One rod passes the thumb's stroke down through a pipette's handle and also turns its volume screw. Take heights from the upper face of a steel disc that the rod carries, 13 mm across and 3 mm thick with a 3.5 mm reamed hole.

- Below, the rod passes a 3.7 mm hole and rests in a cup whose floor is at −24 mm. The head with this cup must come away freely for service.
- The volume screw has a hexagonal hole, 4.1 mm across flats, at 1 to 11 mm.
- The upper stop is a ring with a 3.6 mm bore, its underside at 47 mm.
- The button's socket runs from 70 to 79.5 mm; the button must turn the rod and come off for calibration.

The stroke is 13 mm. The thumb pushes with up to 35 N, which the disc passes to a stop below it. A spring returns the rod against the ring with 5 to 8 N. Ethanol vapour reaches it. 8,000 a year, please.

The rod has to slide in the volume screw yet turn it at any point of the stroke. Hexagon bar, 4 mm across flats, gives that shape as bought, so only the ends need turning. Stainless 303 turns easily and stands ethanol vapour.

The hexagon is left 47 mm long, and its two ends serve as shoulders. The upper one meets the stop ring. The lower one backs the disc, on 13.86 − 9.73 = 4.13 mm², so 35 N gives about 8.5 MPa. At 3.53 mm the disc's seat would have 0.03 mm of interference in the 3.5 mm reamed hole, which for steel in steel is a force fit, not the light press wanted, and may gall the seat or bend the rod. So the seat is turned to 3.515–3.523 mm (r6), drawn at 3.519 mm, which grips an H7 hole by 0.003 to 0.023 mm. Below it the rod drops to 3.2 mm, so the disc slides up freely until its last 3 mm.

The foot has a rounded edge and only rests in its cup, so nothing has to be undone there when the head comes off.

At the top the shank is 3.5 mm, to pass the ring. A flat 10 mm long leaves it 3 mm thick; this lets the button turn the rod and gives its set screw a seat.

The part in CadQuery (millimetres):

```python
"""Plunger rod. Its origin is the shoulder that meets the disc's upper face; the flat on top lets the button turn the volume screw, and holds that screw during calibration."""

import math

import cadquery as cq

LIGHT_GRIP = 0.019  # middle of r6, 3.515 to 3.523 mm: a light press in the disc's H7 hole
STROKE = 10
STOP_H = 5
PULL_H = 3
VOLUME_SCREW_Z = 19
VOLUME_SCREW_L = 53
INSERT_L = 6
INSERT_SUNK = 1
ROD_AF, ROD_D, ROD_FOOT_D, ROD_FOOT_L, ROD_TOP_L, ROD_FLAT, ROD_FLAT_L, ROD_NOSE = 4, 3.5, 3.2, 24, 32.5, 3, 10, 0.4
PULL_TOP = STOP_H + STROKE + PULL_H
INSERT_Z = VOLUME_SCREW_Z + VOLUME_SCREW_L - INSERT_SUNK - INSERT_L
ROD_HEX_L = INSERT_Z - PULL_TOP


def spun(*points):
    """Revolves an outline of (radius, z) about Z."""
    return cq.Workplane("XZ").polyline(points).close().revolve(360, (0, 0, 0), (0, 1, 0))


foot, seat, r, top = ROD_FOOT_D / 2, (ROD_D + LIGHT_GRIP) / 2, ROD_D / 2, ROD_HEX_L + ROD_TOP_L

lower = (
    spun((0, -ROD_FOOT_L), (foot, -ROD_FOOT_L), (foot, -PULL_H - 0.5), (seat, -PULL_H), (seat, 0), (0, 0))
    .faces("<Z")
    .edges()
    .fillet(ROD_NOSE)
)
hexagon = cq.Workplane("XY").polygon(6, ROD_AF / math.cos(math.pi / 6)).extrude(ROD_HEX_L)
upper = spun((0, ROD_HEX_L), (r, ROD_HEX_L), (r, top - 0.3), (r - 0.3, top), (0, top))
flat = cq.Workplane("XY", origin=(0, ROD_FLAT - r, top - ROD_FLAT_L)).box(
    ROD_AF, 1, ROD_FLAT_L, centered=(True, False, False)
)

result = lower.union(hexagon).union(upper).cut(flat)
```
